This part is the dark face at the front of a toy camera drone, and it carries the camera. Take z up from the floor, y = 0 at the craft's middle and the nose toward -y.

The camera has a lens barrel 5.5 mm across on the line x = 0, z = 19. The barrel's front is at y = -30.2, and its 8 x 8 mm holder begins at y = -25.2. The body leaves an oval opening 15.8 mm wide, from z = 14.7 to 23.3. Behind the opening, on both sides, are upright slots from y = -26.35 to -25.05. They begin 8 mm from the centre line and end at the body's wall, 9 mm out. The body closes over them from above.

The camera weighs 0.6 g, and other parts of the craft meet walls first. Keep behind y = -35. We need 200,000 a year.

Nothing loads this piece much, so it has to place the lens and look tidy. I make it in black ABS, moulded with its parting at the back face.

The body is an oval 15.6 x 8.4 mm at the back. For draft it loses 0.1 mm a side toward the front, so its gap to the opening's outline grows from 0.1 mm at the back to 0.2 mm at the front. Two ears 1 mm thick reach 8.9 mm from the centre line and drop into the 1.3 mm slots. The closing body traps them, so the bezel needs no screws.

A 5.7 mm bore, 5.1 mm deep, takes the barrel and leaves room for glue. A small countersink leads it in. The lens looks out through a 3.6 mm hole in a front wall 0.9 mm thick, set in a dish 0.6 mm deep.

Solid plastic beside the barrel would sink as it cools, so two pockets from behind leave side walls of about 1 mm.

The model, in CadQuery:

```python
"""Nose bezel."""

import math
import cadquery as cq

SEAM = 20  # where the shells part
WALL = 1
FULL_ABOVE, FULL_BELOW = 2.8, 3.6  # how square the sections are; 2 is an ellipse
BEZEL_OVAL = (7.8, 5.2, 3.2)
BEZEL_FRONT = -31.8
BEZEL_BACK = -25.2
BEZEL_R = 1.1
LENS_Z, LENS_FRONT, LENS_HOLE, DISH = 19, -30.2, 3.6, (9.6, 5.4, 0.6)
EAR_X, EAR_T, EAR_H = 8.9, 1, 2.4
BARREL_D = 5.5


def across(y):
    """The plane across the fuselage at y; its own x and y are the product's x and z, and it faces forward."""
    return cq.Workplane("XZ", origin=(0, y, 0))


def oval(y, half, low, high):
    """An oval across the craft at y, widest at the seam; it outlines the bezel and its pockets."""
    points, count = [], 12
    for k in range(count + 1):
        side, rise = math.sin(math.pi * k / count), -math.cos(math.pi * k / count)
        n, tall = (FULL_ABOVE, high) if rise > 0 else (FULL_BELOW, low)
        r = (abs(side) ** n + abs(rise) ** n) ** (-1 / n)
        points.append((half * r * side, SEAM + tall * r * rise))
    step = half * math.pi / count
    return cq.Wire.assembleEdges([
        cq.Edge.makeSpline(
            [cq.Vector(way * x, y, z) for x, z in points],
            tangents=[cq.Vector(way * step, 0, 0), cq.Vector(-way * step, 0, 0)],
            parameters=list(range(count + 1)),
            scale=False,
        )
        for way in (1, -1)
    ])


body = cq.Solid.makeLoft([
    oval(BEZEL_FRONT, *(size - 0.1 for size in BEZEL_OVAL)),
    oval(BEZEL_BACK, *BEZEL_OVAL),
])
bezel = cq.Workplane(obj=body).faces("<Y").edges().fillet(BEZEL_R)
bezel = bezel.cut(
    across(BEZEL_FRONT).center(0, LENS_Z).slot2D(*DISH[:2]).extrude(-DISH[2], taper=35)
)

# Ears, the lens barrel's seat and the pockets beside it
bezel = bezel.union(
    across(BEZEL_BACK).center(0, SEAM - 0.2).rect(2 * EAR_X, EAR_H).extrude(EAR_T)
)

middle = cq.Workplane().box(BARREL_D + 2 * WALL, 3 * SEAM, 3 * SEAM).val()
pockets = cq.Face.makeFromWires(oval(BEZEL_BACK, *(size - 1.05 for size in BEZEL_OVAL))).cut(middle)
for pocket in pockets.Faces():
    rim, center = pocket.outerWire(), pocket.Center()
    floor = rim.translate(center * -1).scale(0.9).translate(center + cq.Vector(0, LENS_FRONT - BEZEL_BACK, 0))
    bezel = bezel.cut(cq.Workplane(obj=cq.Solid.makeLoft([rim, floor])))

seat = cq.Workplane("ZX", origin=(0, BEZEL_BACK, LENS_Z))
bezel = (
    bezel.copyWorkplane(seat)
    .cboreHole(LENS_HOLE, BARREL_D + 0.2, BEZEL_BACK - LENS_FRONT + 0.1, depth=8)
    .copyWorkplane(seat)
    .cskHole(BARREL_D, BARREL_D + 0.7, 90, depth=0.5)
)

result = bezel
```
